Two brackets hold a pump's exhaust silencer, 600 brackets a year. The silencer is a stainless tube, 50.8 mm across and 1.5 mm thick, lying level. Each bracket is joined permanently to its underside and screwed to a boss on the pump housing.

The boss is 12 mm across, with an M5 thread in its top face, which is our datum. The tube's axis passes 41 mm to one side of the screw. Its underside may lie up to 8 mm above the boss, and the other silencer parts will follow your choice. A sheet cover lies only 0.5 mm below the boss's face.

If somebody hauls on the outlet port, one bracket takes up to 380 N up or down at the tube's line, or 330 N together with 5 N m that tries to roll the tube. It sits at about 100 °C in moving air.

With half a millimetre underneath, nothing may hang below the boss's face, so this is a flat strap with the tube resting on top. It is laser-cut from 304, which welds to the tube without a change of metal, and is passivated after welding.

The load sets the thickness. At the screw, 330 N × 41 mm and the 5 N m make 18.5 N m together. The strap is 28 mm wide there, less a 6 mm hole, and at 5 mm thick that gives about 200 MPa, roughly where 304 starts to yield. A hot strap may take a slight set, which a pull test must show, but a flat section carries half as much again before it folds. At 4 mm the stress would be over 300 MPa.

So the strap tapers from 30 mm at the screw's end to 18 mm at the far end. It runs 9 mm past the tube's line, which gives the weld a bed on both sides. The 6 mm hole leaves the M5 screw half a millimetre all round for distortion from welding.

The model, in build123d:

```python
"""Silencer lug."""

from build123d import *

OUTLET_X = -60
LUG_BOSSES = [(-19, 62), (-19, 134)]
LUG_T, LUG_WIDTHS, LUG_END = 5, (30, 18), 9  # widest at the screw


def outline(plane, *points):
    """A polygon; a third number rounds that corner."""
    with BuildSketch(plane) as sketch:
        Polygon(*[p[:2] for p in points], align=None)
        for u, v, r in (p for p in points if len(p) > 2):
            fillet(sketch.vertices().sort_by_distance((u, v, 0))[0], r)
    return sketch.sketch


far, (wide, narrow) = OUTLET_X - LUG_BOSSES[0][0] - LUG_END, LUG_WIDTHS
with BuildPart() as lug:
    extrude(outline(Plane.XY, (LUG_END, -wide / 2, 4), (LUG_END, wide / 2, 4), (far, narrow / 2, 4), (far, -narrow / 2, 4)), LUG_T)
    Hole(3)

result = lug.part
```
